Flat 4.5 V batteries vary from 63 to 67 mm in length, and our toy's handset must take them all. Design the spring that touches each pole. Two per toy make 100,000 a year.

It fixes to a plastic seat with one 2.2 mm screw. The seat is a post 4.4 mm across, and two cheeks 6.2 mm apart flank it. Datum is the seat's top and the cheeks' front edge. The screw is 4 mm behind that edge. The battery's end stands 7.4 mm ahead of the edge when long, and 11.4 mm when short. Its pole strip is 12 mm wide and runs from just below the seat's level to 8.8 mm above it.

A partition stands at the edge from 1.8 mm above the seat upward, and the ceiling is at 18.3 mm. A supply wire is soldered to the spring. It carries 0.7 A, and 1.3 A at worst, and should never press with less than 1 N.

Four millimetres of spread, plus enough squeeze on the shortest battery, means about 5.5 mm of travel in a very short space. A single straight blade would be too stiff. I fold the strip into a hairpin: a 14.6 mm riser goes up in front of the partition, turns over under the ceiling, and a 14 mm leg comes down to the battery. Both limbs bend, so the spring is about half as stiff as one limb alone.

The strip is 301 spring steel, 6 mm wide and 0.3 thick. At an estimated 5.4 N on the longest battery, the bend carries 5.4 x 15.1 / 0.09 = 906 MPa, which calls for full-hard strip.

The program draws the spring pressed, and it must not be formed to that shape. Free, the leg stands 25 degrees further out, and its end reaches 13.0 mm ahead of the edge. That is 1.6 mm past the shortest battery, which it presses with about 5.4 x 1.6 / 5.6 = 1.5 N.

The leg ends in a rounded bend that touches the pole, and its tip turns back so that the battery does not catch on it.

The flat foot has a 2.3 mm hole for the screw and, 4 mm behind it, a 1.2 mm hole for the wire. Nickel plating lets the steel take solder.

The part in CadQuery (millimetres):

```python
"""Battery contact. A hairpin, drawn as the longest battery presses it; its foot is screwed to the seat."""

import cadquery as cq

CONTACT_WIDTH, CONTACT_THICK, CONTACT_R = 6.0, 0.3, 1.2
CONTACT_SCREW = 4.0
CONTACT_TAG = 8.0
CONTACT_FLATS, CONTACT_BENDS = (9.6, 14.6, 0.6, 14.0, 2.0), (90.0, -90.0, -79.0, -55.0)  # foot, riser, crown, leg and tip
SCREW_HOLE_D, SOLDER_HOLE_D = 2.3, 1.2


def fold_starts(flats, bends, thick, radius, base):
    """Where each flat of a bent strip begins, on its underside; flat number base ends at the origin."""
    starts = [cq.Location()]
    for flat, bend in zip(flats, bends):
        centre = radius + thick if bend > 0 else -radius
        turn = cq.Location((0, 0, 0), (0, 0, 1), bend)
        starts.append(starts[-1] * cq.Location((flat, centre, 0)) * turn * cq.Location((0, -centre, 0)))
    home = (starts[base] * cq.Location((flats[base], 0, 0))).inverse
    return [home * start for start in starts]


def folded(flats, bends, thick, radius, base, width):
    """A strip that runs along Y, with bends across it."""
    starts = fold_starts(flats, bends, thick, radius, base)
    under, over = (
        [[(start * cq.Location((x, z, 0))).toTuple()[0][:2] for x in (0, flat)] for start, flat in zip(starts, flats)]
        for z in (0, thick)
    )
    strip = cq.Workplane("YZ").moveTo(*under[0][0]).lineTo(*under[0][1])
    for start, end in under[1:]:
        strip = strip.tangentArcPoint(start, relative=False).lineTo(*end)
    strip = strip.lineTo(*over[-1][1]).lineTo(*over[-1][0])
    for start, end in reversed(over[:-1]):
        strip = strip.tangentArcPoint(end, relative=False).lineTo(*start)
    return strip.close().extrude(width / 2, both=True)


CONTACT = (CONTACT_FLATS, CONTACT_BENDS, CONTACT_THICK, CONTACT_R, 0)
CONTACT_HOLES = [(-CONTACT_SCREW, SCREW_HOLE_D), (-CONTACT_TAG, SOLDER_HOLE_D)]

contact = folded(*CONTACT, CONTACT_WIDTH)
for y, d in CONTACT_HOLES:
    contact = (
        contact.copyWorkplane(cq.Workplane("XY", origin=(0, 0, CONTACT_THICK)))
        .pushPoints([(0, y)])
        .hole(d, CONTACT_THICK)
    )

result = contact
```
